Design the lid over the electronics hatch on a spraying drone's roof. It comes off for service and must seal against mist and rinsing. Datum: the roof's top face on the centre line, nose toward −y.

1. Hatch: 96 mm wide, from y −88 to −262, narrowing to 68 mm in front. Cable loops rise a few millimetres above the roof.
2. Screws: M3 inserts in the roof at (±55, −69) and (±41, −278).
3. Seal: a soft foam band on the roof, 4 mm thick and 5 mm wide, its outer edge 59 mm from the centre line at y −175. It must be 2.4 mm thick at the screws and no more than 3 mm between them.
4. Room: handles at x ±67, battery behind y −55, camera ahead of y −288, and screw heads 11 mm wide on the roof at (±40, −293).
5. The roof is glass-filled nylon and shrinks differently from other plastics.
6. Full sun, pesticide mist, up to 40 °C. Yearly need: 3,000.

Sun and an even seal decide this part. ASA keeps its colour outdoors, and moulding it in colour saves painting.

The lid is a dome with a flat brim, both 2 mm thick. The brim is 126 mm wide at most and runs from y −61 to −286, inside the room between handles, battery, camera and screw heads. The heads come nearest: they reach back to y −287.5, 1.5 mm from the brim. The dome's side rises about 55 mm from the centre line, right beside the foam band, so the brim is stiff where the foam pushes between screws.

Four round stops under the brim, 2.4 mm high, land on the roof at the screws. They set the foam's squeeze however hard the screws are tightened. The holes are 3.8 mm for M3, so that lid and roof can differ in length.

The dome rises about 43 mm above the brim's underside and falls toward the nose, which leaves ample room for the cable loops. The mould opens straight up, and the gate is on the brim's rear edge.

The model, in build123d:

```python
"""Canopy: the lid over the hatch. z = 0 is the brim's underside, 2.4 mm above the roof's top face."""

import functools
import math
from bisect import bisect
from itertools import accumulate
from build123d import *

DRAFT = 1
CANOPY = [(68, -46, 46, -36, 36, 3, 0), (104, -54, 54, -43, 43, 3, 0), (150, -55, 55, -41, 41, 2.8, 0), (210, -50, 50, -30, 30, 2.6, 0), (278, -36, 36, -14, 14, 2.4, 0)]
CANOPY_ENDS, CANOPY_WALL = (22, 26), 2
BRIM, BRIM_SCREWS = [(63, -61, 8), (63, -175, 200), (48, -286, 8)], [(55, -69), (41, -278)]
BRIM_HOLE = 3.8  # wide, since canopy and frame shrink differently
SEAL_GAP = 2.4
sin, cos, tan = (lambda a, f=f: f(math.radians(a)) for f in (math.sin, math.cos, math.tan))
Z = Vector(0, 0, 1)
CUT, KEEP = Mode.SUBTRACT, Mode.INTERSECT


def both_sides(points):
    return [*points, *((-p[0], *p[1:]) for p in reversed(points))]


def outline(points, inset=0):
    """A polygon; a third number rounds that corner."""
    if sum(a[0] * b[1] - a[1] * b[0] for a, b in zip(points, [*points[1:], points[0]])) < 0:
        points = points[::-1]
    with BuildSketch() as sketch:
        Polygon(*(p[:2] for p in points), align=None)
        for x, y, *r in points:
            if r and r[0]:
                fillet(sketch.vertices().sort_by_distance((x, y, 0))[0], r[0])
        if inset:
            offset(amount=-inset, kind=Kind.INTERSECTION)
    return sketch.sketch


def pad(length, width, r, x=0, y=0):
    with BuildSketch() as sketch:
        with Locations((x, y)):
            RectangleRounded(length, width, r) if r else Rectangle(length, width)
    return sketch.sketch


def discs(d, places=((0, 0),)):
    with BuildSketch() as sketch:
        with Locations(*places):
            Circle(d / 2)
    return sketch.sketch


def rise(sketch, z0, z1, draft=0, mode=Mode.ADD, edge=0):
    """Extrudes from height z0 to z1, up or down, narrowing by the draft; edge rounds the far end."""
    with BuildPart() as feature:
        extrude(sketch, abs(z1 - z0), dir=Z, taper=draft)
        if edge:
            fillet(feature.faces().sort_by(Axis.Z)[-1].edges(), edge)
    add(Pos(0, 0, z0) * (feature.part if z1 > z0 else feature.part.mirror(Plane.XY)), mode=mode)


def section(x, y0, y1, z0, z1, n, mid, slope, side):
    """The outline across x: y0 to y1 wide at height mid, z0 to z1 high, as full as n (above, below)."""
    y, half, edges = (y0 + y1) / 2, (y1 - y0) / 2, []
    for high, power in zip((z1 - mid, z0 - mid), n):
        lean = min(slope * abs(high), 0.6 * half)
        turns = [k * math.pi / 400 for k in range(401)]
        lift = [abs(math.sin(t)) ** (2 / power) if 0 < k < 400 else 0 for k, t in enumerate(turns)]
        fine = [Vector(x, y + (half - lean * r) * math.copysign(abs(math.cos(t)) ** (2 / power), math.cos(t)), mid + high * r) for t, r in zip(turns, lift)]
        run = [0, *accumulate((b - a).length for a, b in zip(fine, fine[1:]))]
        spots = [(bisect(run, s := run[-1] * k / 12) - 1, s) for k in range(1, 12)]
        points = [fine[0], *(fine[i] + (fine[i + 1] - fine[i]) * ((s - run[i]) / (run[i + 1] - run[i])) for i, s in spots), fine[-1]]
        ways = [Vector(0, -lean, way * high).normalized() * (run[-1] / 12) for way in (1, -1)]
        edges.append(Edge.make_spline(points, ways, parameters=list(range(13)), scale=False))
    return Wire([edges[side < 0], Edge.make_line((x, y0, mid), (x, y1, mid))] if side else edges)


def domed(row, depth):
    """Rows that close an end over depth."""
    x, y0, y1, z0, z1, n, mid = row
    y = (y0 + y1) / 2
    return [(x + depth * (1 - math.sqrt(1 - f * f)), y + (y0 - y) * f, y + (y1 - y) * f, mid + (z0 - mid) * f, mid + (z1 - mid) * f, n, mid)
            for f in (0.12, 0.2, 0.3, 0.4, 0.5, 0.6, 0.7, 0.8, 0.87, 0.93, 0.97, 0.99, 1)]


def even(rows, count=None):
    """Rows at even steps, on curves that pass through the given ones and never overshoot them."""
    flat = [(*r[:5], *(r[5] if isinstance(r[5], tuple) else (r[5], r[5])), r[6]) for r in rows]
    steps = [math.hypot(b[0] - a[0], max(abs(v - u) for u, v in zip(a[1:5], b[1:5]))) for a, b in zip(flat, flat[1:])]
    rates = [[(v - u) / h for u, v in zip(a, b)] for a, b, h in zip(flat, flat[1:], steps)]
    slopes = [rates[0], *([2 * p * q / (p + q) if p * q > 0 else 0 for p, q in zip(a, b)] for a, b in zip(rates, rates[1:])), rates[-1]]
    out, count = [], count or min(max(round(sum(steps) / 12), 20), 60)
    for i in range(count):
        s, k = i * sum(steps) / (count - 1), 0
        while k < len(steps) - 1 and s > steps[k]:
            s, k = s - steps[k], k + 1
        t, h = s / steps[k], steps[k]
        r = [(1 + 2 * t) * (1 - t) ** 2 * a + t * (1 - t) ** 2 * h * p + t * t * (3 - 2 * t) * b + t * t * (t - 1) * h * q for a, b, p, q in zip(flat[k], flat[k + 1], slopes[k], slopes[k + 1])]
        out.append((*r[:5], (r[5], r[6]), r[7]))
    return out


def inset_rows(rows, wall):
    """The rows of the room that a ball of radius wall leaves as it rolls along the outside."""
    fine, x0, x1, out = even(rows, 1200), rows[0][0], rows[-1][0], []
    for row in even(rows):
        x = row[0] + wall * (x0 + x1 - 2 * row[0]) / (x1 - x0)
        near = [(r, math.sqrt(wall**2 - (r[0] - x) ** 2)) for r in fine if abs(r[0] - x) < wall]
        out.append((x, *(s * min(s * r[i] - deep for r, deep in near) for i, s in ((1, -1), (2, 1), (3, -1), (4, 1))), *row[5:]))
    return out


def hull(rows, start, end, wall=0.0, side=0, draft=1.5):
    """A smooth solid along x with domes of depth start and end; with wall, the room inside it; with side 1, the half above the parting."""
    rows = [*domed(rows[0], start), *rows[1:-1], *domed(rows[-1], -end)[::-1]]
    rows = inset_rows(rows, wall) if wall else even(rows)
    rows = [(*r[:6], r[6] - side * bool(wall)) for r in rows]
    near = [(rows[max(k - 1, 0)], rows[min(k + 1, len(rows) - 1)]) for k in range(len(rows))]
    steep = [min(math.hypot(1, max(abs(b[1] - a[1]), abs(b[2] - a[2])) / (b[0] - a[0])), 4) for a, b in near]
    return Solid.make_loft([section(*r, tan(draft) * s, side) for r, s in zip(rows, steep)])


@functools.cache
def canopy_hull(wall=0.0):
    with BuildPart() as form:
        add(Pos(0, 0, 0.5) * hull(CANOPY, *CANOPY_ENDS, wall, side=1).rotate(Axis.Z, -90))
        rise(pad(200, 400, 0, 0, -CANOPY[0][0] - wall - 200.3), -1, 60, DRAFT, KEEP)
    return form.part


@functools.cache
def make_canopy():
    with BuildPart() as part:
        add(canopy_hull())
        rise(outline(both_sides(BRIM)), 0, CANOPY_WALL, 3)
        add(canopy_hull(CANOPY_WALL), mode=CUT)
        rise(discs(7, both_sides(BRIM_SCREWS)), 0, -SEAL_GAP, 3)  # stops that set the seal's squeeze
        rise(discs(BRIM_HOLE, both_sides(BRIM_SCREWS)), -SEAL_GAP, CANOPY_WALL, mode=CUT)
    return part.part


result = make_canopy()
```
